On top of an outdoor 110 kV bushing, a flat lid is screwed onto a central aluminium tube with an M40 x 1.5 thread; this part locks the lid and presses an O-ring into a chamfer, about 50 mm across, between lid and tube, so that the bushing stays sealed while its terminal cap is off. The cap, 66 mm across, later comes down over the same tube and seals on this part's upper face with a flat gasket 62 mm across and 4 mm thick; the cap stops on the tube's end, with its rim 23 mm above the lid, and a spanner must still be able to hold the part with the cap in place. Filler plugs on the lid leave a radius of 79 mm free about the tube; the part is live and stands in the weather, and 120 a year are called for.

Three rings of surface share this nut. Underneath, its flat face covers the O-ring's chamfer and bears on the lid. On top, the inner 66 mm belongs to the cap and its gasket. The spanner has to grip outside that.

I therefore make the nut 108 mm across and drill two blind holes, 8 mm wide and 10 mm deep, on an 87 mm circle. They lie midway between the cap's edge and the nut's rim, with 6.5 mm of metal on either side. The nut can be held while the cap is turned, and the gasket face stays unbroken. A hexagon would add corners to a live part. The rim clears the filler plugs by 25 mm.

The nut is 20 mm high and threaded right through. That leaves 3 mm under the cap's rim, which squeezes the 4 mm gasket by a quarter.

Aluminium 6061-T6 suits the aluminium tube: both expand alike, and the thread joins like metals. Bare aluminium threads gall on each other, though, so this one is greased before the nut is run on. The nut is turned from bar, chamfered 1 mm at the top edge and left bare.

CAD program (build123d, mm):

```python
"""Lid nut. It keeps the bushing sealed while the terminal cap is off."""

from math import cos, radians, sin
from build123d import *

LEAD_IN = 1
LID_NUT_D = 108
LID_NUT_H = 20
SPANNER_HOLE = (8, 10)
CAP_D = 66
TUBE_D = 40
ON_BASE = (Align.CENTER, Align.CENTER, Align.MIN)


def polar(radius, angle):
    return radius * cos(radians(angle)), radius * sin(radians(angle))


def bolt_circle(pcd, count=4, start=45):
    return [polar(pcd / 2, start + 360 * k / count) for k in range(count)]


SPANNER_HOLES = bolt_circle((LID_NUT_D + CAP_D) / 2, 2, 0)


def boss(places, diameter, length, mode=Mode.ADD):
    """A cylinder along +z of each place, on the part at hand."""
    with Locations(*places):
        Cylinder(diameter / 2, length, align=ON_BASE, mode=mode)


def bore(places, diameter, length):
    boss(places, diameter, length, Mode.SUBTRACT)


def outline(points):
    """A sketch through points (x, y) or (x, y, corner radius)."""
    if sum(a[0] * b[1] - a[1] * b[0] for a, b in zip(points, [*points[1:], points[0]])) < 0:
        points = points[::-1]
    with BuildSketch() as sketch:
        Polygon(*[p[:2] for p in points], align=None)
        for radius in sorted({p[2] for p in points if len(p) > 2}):
            spots = [Vector(p[:2]) for p in points if p[2:] == (radius,)]
            fillet([v for v in sketch.vertices() if any((Vector(v) - s).length < 0.001 for s in spots)], radius)
    return sketch.sketch


def turned(profile):
    """A profile of (radius, z) revolved about z."""
    with BuildPart() as part:
        with BuildSketch(Plane.XZ):
            add(outline(profile))
        revolve(axis=Axis.Z)
    return part.part


def weld_boss(diameter, thread, height):
    r = diameter / 2
    return turned([(thread / 2, 0), (r, 0), (r, height - LEAD_IN), (r - LEAD_IN, height), (thread / 2, height)])


with BuildPart() as part:
    add(weld_boss(LID_NUT_D, TUBE_D, LID_NUT_H))
    bore([(x, y, LID_NUT_H - SPANNER_HOLE[1]) for x, y in SPANNER_HOLES], *SPANNER_HOLE)

result = part.part
```
